- Keeps two toothed belts apart that run side by side on one pulley in a pool cleaner.
- Pulley: 19 teeth, XL section, 30.2 mm across the tips. The part comes on over its free end, along the teeth.
- Two opposite notches across the pulley's teeth, 1.35 mm wide and 9 mm long, with flat floors 14.5 mm from the axis, can hold it. One is centred on a tooth, the other on a gap between teeth.
- Space between the belts: 1.55 mm. Their backs run at 16.5 mm radius.
- It turns with the pulley at 30 rpm and only feels belts that wander sideways.
- A dealer must be able to fit it by hand when he changes belts.
- Wet, with sand about. 30,000 a year.

The job needs a thin disc that stays put without a fastener. I make it 1.2 mm thick, so that it fits the 1.35 mm notches and leaves 0.35 mm in all beside the belts. At 37 mm across it stands 2 mm above the belts' backs, or 1.4 mm where it sits off centre by all its play, and a wandering belt can't climb over it.

Its hole follows the pulley's teeth with 0.6 mm of play, so it slides along them and can't turn. At two opposite places the hole is closed by straight tabs, 14.53 mm from the axis. They ride over the tooth tips, which pushes the ring 0.4 to 0.5 mm out on each side, and then drop into the notches. Acetal springs back from that and slides well against belts. A flat disc needs only a two-plate mould with an edge gate.

The pulley's end is square, and the tabs overlap it by 0.4 to 0.5 mm. With square edges a dealer couldn't start the ring by hand, so the tabs' inner edges have a chamfer of 0.6 mm at 45 degrees on the face that goes on first. The same mould forms it.

While the ring opens at the tabs, it draws in between them by about as much, 0.5 mm on each side. With only 0.15 mm of play it would jam there on the teeth, hence the 0.6 mm. Free to bend, a plain acetal ring 2.8 mm wide opens by the 1 mm in all under 8 N; with the tabs and teeth that stiffen this one I reckon 14 N. On two slopes, with a friction of 0.2, that takes a push of 2 x 14 x 1.5 = 42 N, which two thumbs can give.

Back toward the free end the tabs are square and hold firmly. The other way only the slopes hold: one tab alone leaves its notch at about a quarter of the fitting push, 10 N. A 6.35 mm XL belt is good for a pull of about 45 N, and I allow a tenth of that sideways, 5 N.

The part in build123d (millimetres):

```python
"""Belt divider."""

import math
from build123d import *

DRAFT = 0.6
BELT_PITCH = 5.08
PULLEY_TEETH = 19
BELT_CORD, FLUTE_DEPTH, FLUTE_FLOOR, FLUTE_FLANK = 0.254, 1.65, 1.32, 25  # XL pulley to ISO 5294: the pitch line above its tips, and its groove
PULLEY_R = PULLEY_TEETH * BELT_PITCH / math.tau - BELT_CORD
DIVIDER_T = 1.2
NOTCH_FLOOR = 14.5
NOTCH_HALF = 4.5
TAB_EDGE = NOTCH_FLOOR + 0.03
LEAD_IN = 0.6  # chamfer by which the tabs start over the pulley's square end
LOW = (Align.CENTER, Align.CENTER, Align.MIN)


def lean(height, angle=DRAFT):
    return height * math.tan(math.radians(angle))


def outline(*runs):
    """A closed face through points; a list of points among them is a smooth curve, and a point's third number is the radius of its corner."""
    ends = [(r[0], r[-1]) if isinstance(r, list) else (r[:2], r[:2]) for r in runs]
    with BuildSketch() as face:
        with BuildLine():
            for run, (_, end), (start, _) in zip(runs, ends, ends[1:] + ends[:1]):
                if isinstance(run, list):
                    Spline(*run)
                if math.dist(end, start) > 1e-6:
                    Line(end, start)
        make_face()
        for x, y, radius in (r for r in runs if isinstance(r, tuple) and len(r) == 3):
            fillet(face.vertices().sort_by_distance((x, y))[0], radius)
    return face.sketch


def raised(face, start, end, taper=0, on=Plane.XY, mode=Mode.ADD):
    """Extrudes a face between two levels of a plane; with a taper it narrows toward the end."""
    return extrude(on.offset(start) * face, amount=abs(end - start), dir=on.z_dir * math.copysign(1, end - start), taper=taper, mode=mode)


def pulley_outline(grow):
    """An XL pulley to ISO 5294, grown all round for draft or play."""
    floor = FLUTE_FLOOR / 2 - lean(grow, (90 - FLUTE_FLANK) / 2)
    mouth = floor + lean(FLUTE_DEPTH, FLUTE_FLANK)
    tip = math.sqrt((PULLEY_R + grow) ** 2 - mouth ** 2)
    groove = ((tip, -mouth), (tip - FLUTE_DEPTH, -floor), (tip - FLUTE_DEPTH, floor), (tip, mouth))
    return outline(*(tuple(Vector(*p).rotate(Axis.Z, 360 * (k + 0.5) / PULLEY_TEETH))[:2] for k in range(PULLEY_TEETH) for p in groove))


def catch_plan(floor, half, reach):
    """Two opposite tabs with straight inner edges."""
    with BuildSketch() as face:
        Rectangle(2 * reach, 2 * half)
        Rectangle(2 * floor, 4 * half, mode=Mode.SUBTRACT)
    return face.sketch


with BuildPart() as part:
    Cylinder(18.5, DIVIDER_T, align=LOW)
    raised(pulley_outline(0.6), -1, DIVIDER_T + 1, mode=Mode.SUBTRACT)  # the play lets the ring draw in between the tabs while they ride over the teeth
    with BuildPart(mode=Mode.PRIVATE) as tabs:  # the face at z = 0 goes on first
        raised(catch_plan(TAB_EDGE, NOTCH_HALF - 0.3, 16), 0, DIVIDER_T)
        wide, narrow = TAB_EDGE + LEAD_IN + 1, TAB_EDGE - 1
        raised(outline((-wide, -1), (wide, -1), (narrow, LEAD_IN + 1), (-narrow, LEAD_IN + 1)), -5, 5, on=Plane.XZ, mode=Mode.SUBTRACT)
    add(tabs.part)

result = part.part
```
